The drilling head of a rock bolting rig hangs on a short arm that is bolted to a hollow post. This part is the arm's foot.

Datum: the post's centre and its flat top; x forward, y left.
- The post is 340 mm outside and 240 inside. It has eight M16 threads on a 300 mm circle, every 30° from 90° to 300°.
- To be welded on top: a tube 260 mm in diameter at the centre; two hinge cheeks from x = 105 to 325, at y = 184 to 209 and 351 to 376; a cross web at x = 325 to 350, from y = −40 to 376; and a thin wall reaching x = 400.
- At work the head loads the arm with 33 kN downward and 27 kNm about the x axis, tipping it to the left. It also works turned over.
- One per rig, 40 a year.

Everything stands on one level, so a single flat plate can be both the bolted flange and the floor of the welded arm. I cut it from 32 mm S355.

At the post's edge, 170 mm out, the moment is still 27 − 33 × 0.17 = 21 kNm. The plate is about 490 mm wide there, so on its own it would see some 255 MPa. That is below yield before cheeks and web help, and it keeps the joint face stiff.

Round the post the outline has a radius of 172 mm, and it widens toward the cheeks. It runs 10 mm past the outer cheek, the web and the wall, as a ledge for fillet welds.

Eight holes of 17.5 mm match the post. If the plate tips about the post's left edge, the furthest screw takes about 18 kN. Turned over, the load pulls the plate off the post and tips it about the right edge, with up to 27 + 33 × 0.17 = 33 kNm. The furthest screw then takes about 36 kN, still well within an M16's preload, some 80 kN in class 8.8. A 180 mm opening lies in the middle, over the hollow post.

The model, in build123d:

```python
"""Arm base."""

import math
from build123d import *

T25 = 25.4
T32 = 31.75
CLEAR = {3: 3.4, 6: 6.6, 8: 9, 10: 11, 12: 13.5, 16: 17.5, 20: 22, 24: 25}
WIDE_FORK = 70.5
POST_BOLTS = [(300, a) for a in range(90, 301, 30)]
ARM_NOSE = 400
PIVOT = (185, 280, 430)
ARM_WEB = (140, -40, 160)  # the cross web: how far ahead of the hinge's axis it begins, the y of its right end, its height at the outer cheek


def arc_wire(corners):
    """A closed wire from corners, each a point or an arc (start, middle, end)."""
    edges = []
    for here, after in zip(corners, corners[1:] + corners[:1]):
        if len(here) == 3:
            edges.append(Edge.make_three_point_arc(*here))
        if (after[0] - here[-1]).length > 1e-6:
            edges.append(Edge.make_line(here[-1], after[0]))
    return Wire(edges)


def lug(*rounds):
    """An outline drawn anticlockwise round eyes (x, y, radius) and plain corners (x, y); a negative radius is a hollow."""
    rounds = [(Vector(c[0], c[1]), c[2] if len(c) > 2 else 0) for c in rounds]
    leave = [math.atan2((b - a).Y, (b - a).X) - math.acos((ra - rb) / (b - a).length) for (a, ra), (b, rb) in zip(rounds, rounds[1:] + rounds[:1])]
    corners = []
    for k, (at, r) in enumerate(rounds):
        sweep = (leave[k] - leave[k - 1]) % math.tau - math.tau * (r < 0)
        corners.append([at + Vector(math.cos(t), math.sin(t)) * r for t in (leave[k - 1], leave[k - 1] + sweep / 2, leave[k])] if r else [at])
    return arc_wire(corners)


def circle(d, at=(0, 0)):
    return Wire.make_circle(d / 2, Plane(origin=(at[0], at[1], 0)))


def holes(d, places):
    return [circle(d, at) for at in places]


def polar(radius, angle, at=(0, 0)):
    return (at[0] + radius * math.cos(math.radians(angle)), at[1] + radius * math.sin(math.radians(angle)))


def flat(outer, *cutouts):
    """The sketch of a plate: its outline less holes and windows, facing +Z."""
    face = Face(outer, [w for c in cutouts for w in (c if isinstance(c, list) else [c])])
    return face if face.normal_at().Z > 0 else -face


POST_SPOTS = [polar(d / 2, a) for d, a in POST_BOLTS]

with BuildPart() as part:
    far = PIVOT[1] + WIDE_FORK + T25 + 10
    extrude(flat(lug((0, 0, 172), (ARM_NOSE + 10, -55), (ARM_NOSE + 10, 190), (PIVOT[0] + ARM_WEB[0] + T25 + 10, far), (PIVOT[0] - 90, far)), holes(CLEAR[16], POST_SPOTS), circle(180)), T32)

result = part.part
```
